We need a cross-member inside a small hand coffee mill, to hold the fixed grinding ring. Measure from the ring's top face (z = 0) and the mill's upright axis.

- Side walls: sheet steel, inner faces at x = ±49.4, available for spot welding.
- Ring: 38 mm outside, pressed up against z = 0 from below.
- Hopper foot: 31 mm across, ending at z = 0.7. It must hang free. Its wall widens upward by 17.5 mm in radius over 27 mm.
- A strap under the ring has feet with 4.5 mm holes at x = ±26.5, y = 0. M4 x 6 screws come up through its 2 mm thickness.
- A 5 mm riveting anvil must pass upward at (38.3, 0), (-38.3, 0) and (36.0, -13.0).

A jam puts 5 N m about the axis into the two screws; beans also push the ring upward. Dry kitchen, some coffee dust. 50,000 a year.

The piece spans 98.8 mm between the walls and must resist twist and upward push, so I make it a shallow tray, open side down, from 1.5 mm DC01 in a progressive die. Lugs 43 mm wide and 13 mm deep lie flat on the walls for spot welds. Ribs 9 mm deep run for 80 mm along the long edges and stiffen the span where the centre hole weakens it.

That hole is 33 mm: about 0.4 mm clear all round the hopper's widening foot, and still a 2.5 mm wide seat for the ring. Three 6 mm holes let the anvil through.

At a jam each screw carries 5/0.053 = 94 N sideways. Plain sheet would give only 1.5 mm of M4 thread, so I draw collars 0.6 mm upward, which makes it 2.1 mm, three turns. The metal sets that height: with a 3.3 mm tapping hole, 3 mm of thread would need 46 mm³ for each collar, and the sheet inside its 5.5 mm outline holds only 36 mm³. For 2.1 mm it needs 32 mm³, and the rest goes with the pierced pilot hole. The collars' walls are only 0.75 mm outside the thread, and tightening needs a test. The bends have 1.5 mm inside radius.

The part in OpenSCAD (millimetres):

```openscad
/*
Bridge. A shallow tray upside down, with the ring's seat on z = 0.
*/

$fn = 96;
eps = 0.01;

function polar(radius, angle) = [radius * cos(angle), radius * sin(angle)];

SHEET = 0.6;
BOX = 100;
WALL_X = BOX / 2 - SHEET;
FLANGE_D = 83;
SPLIT_Y = -9.5;
SPLIT_GAP = 0.3;
RIVET_R = 38.3;
RIVET_AT = [for (a = [0:60:180]) polar(RIVET_R, a)];  // rivets above the bridge; the first and last lie over it
PIVOT_EYE = FLANGE_D / 2 - RIVET_R;
PIVOT_Y = SPLIT_Y - SPLIT_GAP - PIVOT_EYE;
PIVOT_AT = [sqrt(pow(RIVET_R, 2) - pow(PIVOT_Y, 2)), PIVOT_Y];
BRIDGE_T = 1.5;
BRIDGE_W = 50;
BRIDGE_HOLE = 33;
BRIDGE_LUG_W = 43;
BRIDGE_LUG_H = 13;
BRIDGE_RIB_L = 80;
BRIDGE_RIB_H = 9;
BRIDGE_COLLAR_H = 0.6;
ANVIL_HOLE = 6;
ANVIL_AT = [RIVET_AT[0], RIVET_AT[len(RIVET_AT) - 1], PIVOT_AT];  // the riveting anvil passes here
STRAP_SCREW = [4, 6, 8, 3.1];
STRAP_SCREW_X = 26.5;
STRAP_SCREW_AT = [[-STRAP_SCREW_X, 0], [STRAP_SCREW_X, 0]];

// A rectangle from bottom to top, with both upper corners rounded.
module rounded_top(half, bottom, top, r) {
    hull() {
        translate([-half, bottom])
            square([2 * half, top - r - bottom]);
        for (x = [-half + r, half - r])
            translate([x, top - r])
                circle(r);
    }
}

// A strip of bent sheet along x, with both ends turned down.
module strip(half, height, width) {
    base = BRIDGE_T - height;
    rotate([90, 0, 0])
        linear_extrude(width, center = true)
            difference() {
                rounded_top(half, base, BRIDGE_T, 2 * BRIDGE_T);
                rounded_top(half - BRIDGE_T, base - eps, 0, BRIDGE_T);
            }
}

module lugs() {
    strip(WALL_X, BRIDGE_LUG_H, BRIDGE_LUG_W);
}

module ribs() {
    rotate([0, 0, 90])
        strip(BRIDGE_W / 2, BRIDGE_RIB_H, BRIDGE_RIB_L);
}

// drawn collars, tapped
module collars() {
    for (p = STRAP_SCREW_AT)
        translate(p)
            cylinder(d = STRAP_SCREW[0] + BRIDGE_T, h = BRIDGE_T + BRIDGE_COLLAR_H);
}

module hole(d) {
    translate([0, 0, -eps])
        cylinder(d = d, h = BRIDGE_T + BRIDGE_COLLAR_H + 2 * eps);
}

module bridge() {
    difference() {
        union() {
            lugs();
            ribs();
            collars();
        }
        hole(BRIDGE_HOLE);
        for (p = ANVIL_AT)
            translate(p)
                hole(ANVIL_HOLE);
        for (p = STRAP_SCREW_AT)
            translate(p)
                hole(STRAP_SCREW[0]);
    }
}

bridge();
```
